We need a buoyant deck piece over the forward housings of a submersible, 2 a year. x runs aft from a bulkhead's rear face, z up from the saddle tops that you rest on.

The saddles are 20 wide and 356 long, at x = 145 and 625. The next deck piece meets you at a seam at x = 1,095, side blocks stand at y = ±200, and the deck's surface is at z = 247, rounding down from y = ±192 to z = 244 at your sides. M10 studs rise from both saddles at y = ±100. The forward pair ends at z = 245 and takes 34 mm washers, springs and nuts, 29.4 high together, pressing with 1,000 N each, or 650 N at depth. The aft pair runs on into a hump above, is sprung as hard, and takes about 150 N of the hump's lift.

A lifting hook's cheeks and bolt reach 44 aft of the bulkhead, 24 either side of the centreline, down to z = 204. Two 15 mm plugs come down at x = 827 and 980. Depth 2,000 m.

This is a plain block, 1,091 x 396 x 247, of syntactic foam for 2,000 m. About 106 litres at 0.64 kg each lift 68 kg, or 670 N. The aft studs take 670 × 402 / 480 = 560 N of it, and with the hump's 150 some 355 N each, under the 650 N that the springs keep at depth.

I rout it from stock, with 2 off each seam and side block so that water drains.

The forward nuts sit in 44 mm pockets, 37 deep, which puts the stack and the studs' ends below the deck. A washer there bears on 650 mm² of foam, 1.5 MPa. Stud holes are 18, so M10 studs have 4 all round for the foam's shrinking and the frame's scatter.

A notch, 72 wide and cut down to z = 203, clears the hook's cheeks by 1 below and its bolt lengthwise by 18. The plugs get 25 mm holes, since hump and deck shift a little on each other.

The part in build123d (millimetres):

```python
"""Fore deck block, drawn at its place in the hull: x runs aft from the nose, and z up from the hull's axis.
The brief's datum, the bulkhead's rear face and the saddle tops, lies at x = 846, z = 140."""

import math
from collections import namedtuple
from functools import cache
from build123d import *

HULL_R, DECK_Z = 432, 387
NOSE_LENGTH = 750  # half axis of the elliptic nose
TAPER_X, TAIL_END = 2940, 3833
TAPER_SIDE_R, TAPER_DECK_R = 1380, 1520  # arcs of the tail, in plan and from the side
BLEND_CREST, BLEND_R, BLEND_SLOPE = (2860, 440), 1570, 13  # a facet blends deck and keel into the tail's flanks: its arc on the centre plane, and its fall sideways
SEAM = 4  # gap between blocks: the hull floods and drains through it
SIDE_Y = 200  # inner face of the side blocks
TAIL_SEAM = 3411
BAY_SEAMS = (1219, 1441, 1941, 2379, 2672)
CUTTER_R = 11  # inside corners of pockets in the foam
HOLLOW = ((295, 235), (370, 140))  # steps (y, z) inside the side blocks; the saddle tops are as high as the second
SHELF_Z = HOLLOW[1][1]
STUD_Y = 100
STUD_HOLE = 18
STUD_POCKET = 44
DECK_NUT_Z = 350
DECK_CABLE_HOLE = 25  # hump and deck shift 3.3 on each other round the emitter's plug
HOOK_NOTCH = (62, 72, 44)  # room for the hook in the deck
PLATE = 20
BULKHEADS_X = (836, 2956)
MID_X = sum(BULKHEADS_X) / 2
POD_GAP = 590
SADDLES_AT = (130, 610)
MODEM_X = 1673
EMITTER_X = 1826
Y = Vector(0, 1, 0)
Z = Vector(0, 0, 1)
BOTH = (1, -1)
FOOTED = (Align.CENTER, Align.CENTER, Align.MIN)
BAY_ENDS = (BULKHEADS_X[0] + PLATE / 2, *BAY_SEAMS, BULKHEADS_X[1] - PLATE / 2)
BAYS = [(a + SEAM / 2, b - SEAM / 2) for a, b in zip(BAY_ENDS, BAY_ENDS[1:])]
DECK_HALF = SIDE_Y - SEAM / 2
RIBS_X = sorted(MID_X + s * (POD_GAP / 2 + d) for s in BOTH for d in SADDLES_AT)
Drilling = namedtuple("Drilling", "at along d depth blind tap pitch thread sink ream", defaults=(False, 0, 0, 0, 0, False))


def plain(at, along, d, depth, blind=False):
    return Drilling(Vector(at), along, d, depth, blind)


def pocket(at, along, d, depth):
    """Cuts a flat-bottomed round pocket from the piece being built."""
    with Locations(Plane(at, z_dir=along)):
        Cylinder(d / 2, depth, align=FOOTED, mode=Mode.SUBTRACT)


def drill(holes):
    """Cuts holes from the piece being built; blind ones end in the drill's point."""
    for h in holes:
        mouth = [(h.sink, 0), (h.d, (h.sink - h.d) / 2)] if h.sink else [(h.tap or h.d, 0)]
        thread = [(h.tap, h.thread), (h.d, h.thread)] if 0 < h.thread < h.depth else []
        floor = [(h.d, h.depth), (0, h.depth + 0.3 * h.d)] if h.blind else [(h.d if thread else h.tap or h.d, h.depth), (0, h.depth)]
        place = Plane(h.at, z_dir=h.along)
        revolve(place * half_section((0, 0), *mouth, *thread, *floor), Axis(h.at, h.along), mode=Mode.SUBTRACT)


def half_section(*steps):
    """The half section of a turned piece, from (diameter, z) corners."""
    with BuildSketch(Plane.XZ) as section:
        with BuildLine():
            Polyline(*[(d / 2, z) for d, z in steps], close=True)
        make_face()
    return section.sketch


def slab(xs, ys, zs, mode=Mode.ADD):
    with Locations((min(xs), min(ys), min(zs))):
        Box(abs(xs[1] - xs[0]), abs(ys[1] - ys[0]), abs(zs[1] - zs[0]), align=Align.MIN, mode=mode)


def rounded_pocket(plane, us, vs, depth):
    with BuildSketch(plane) as shape:
        with Locations((sum(us) / 2, sum(vs) / 2)):
            RectangleRounded(abs(us[1] - us[0]), abs(vs[1] - vs[0]), CUTTER_R)
    extrude(shape.sketch, depth, mode=Mode.SUBTRACT)


def hull_radius(x):
    if x < NOSE_LENGTH:
        return HULL_R * math.sqrt(max(1 - (1 - x / NOSE_LENGTH) ** 2, 0))
    return HULL_R - TAPER_SIDE_R + math.sqrt(TAPER_SIDE_R**2 - max(x - TAPER_X, 0) ** 2)


def deck_height(x):
    return DECK_Z - TAPER_DECK_R + math.sqrt(TAPER_DECK_R**2 - max(x - TAPER_X, 0) ** 2)


def blend_height(x):
    return BLEND_CREST[1] - BLEND_R + math.sqrt(BLEND_R**2 - (x - BLEND_CREST[0]) ** 2)


@cache
def deck_and_keel():
    end = (TAIL_END, deck_height(TAIL_END))
    with BuildPart() as body:
        with BuildSketch(Plane.XZ):
            with BuildLine():
                Polyline((TAPER_X, DECK_Z), (-1, DECK_Z), (-1, -DECK_Z), (TAPER_X, -DECK_Z))
                for s in BOTH:
                    TangentArc((TAPER_X, s * DECK_Z), (end[0], s * end[1]), tangent=(1, 0))
                Line(end, (end[0], -end[1]))
            make_face()
        extrude(amount=HULL_R + 10, both=True)
    return body.part


def above_blend():
    """What the facet takes off the starboard edge of the deck."""
    xs = (TAPER_X, TAIL_SEAM, TAIL_END + 10)
    with BuildPart() as scrap:
        with BuildSketch(Plane.XZ):
            with BuildLine():
                arc = ThreePointArc(*[(x, blend_height(x)) for x in xs])
                Polyline(arc @ 1, (xs[2], HULL_R + 50), (xs[0], HULL_R + 50), arc @ 0)
            make_face()
        extrude(amount=HULL_R, dir=Y.rotate(Axis.X, -BLEND_SLOPE))
    return scrap.part


@cache
def hull():
    """The hull's skin, which shapes the top of the block."""
    end, scrap = (TAIL_END + 5, hull_radius(TAIL_END + 5)), above_blend()
    with BuildPart() as body:
        with BuildSketch(Plane.XZ):
            with BuildLine():
                EllipticalCenterArc((NOSE_LENGTH, 0), NOSE_LENGTH, HULL_R, start_angle=90, arc_size=90)
                Line((NOSE_LENGTH, HULL_R), (TAPER_X, HULL_R))
                TangentArc((TAPER_X, HULL_R), end, tangent=(1, 0))
                Polyline(end, (end[0], 0), (0, 0))
            make_face()
        revolve(axis=Axis.X)
        add(deck_and_keel(), mode=Mode.INTERSECT)
        for side in (scrap, scrap.mirror(Plane.XZ)):
            add([side, side.mirror(Plane.XY)], mode=Mode.SUBTRACT)
    return body.part


def hull_between(xs, ys, zs):
    slab(xs, ys, zs)
    add(hull(), mode=Mode.INTERSECT)


ALL = (-500, 500)


def hook_notch(x):
    """Room for the clevis on both sides of the bulkhead at x."""
    reach, width, depth = HOOK_NOTCH
    rounded_pocket(Plane.XY.offset(DECK_Z - depth), (x - PLATE / 2 - reach, x + PLATE / 2 + reach), (-width / 2, width / 2), 2 * depth)


DECKS = ((BAYS[0][0], BAYS[2][1]), (BAYS[3][0], BAYS[5][1]))


def deck_holes(k):
    studs = [plain((x, s * STUD_Y, DECK_Z), -Z, STUD_HOLE, DECK_Z - SHELF_Z) for x in RIBS_X[2 * k : 2 * k + 2] for s in BOTH]
    return studs + [plain((x, 0, DECK_Z), -Z, DECK_CABLE_HOLE, DECK_Z - SHELF_Z) for x in (MODEM_X, EMITTER_X) if x < DECKS[k][1] and not k]


def deck_block(k):
    with BuildPart() as block:
        hull_between(DECKS[k], (-DECK_HALF, DECK_HALF), (SHELF_Z, ALL[1]))
        for s in BOTH:
            pocket((RIBS_X[3 * k], s * STUD_Y, DECK_NUT_Z), Z, STUD_POCKET, 100)
        hook_notch(BULKHEADS_X[k])
        drill(deck_holes(k))
    return block.part


@cache
def make_fore_deck_block():
    return deck_block(0)


result = make_fore_deck_block()
```
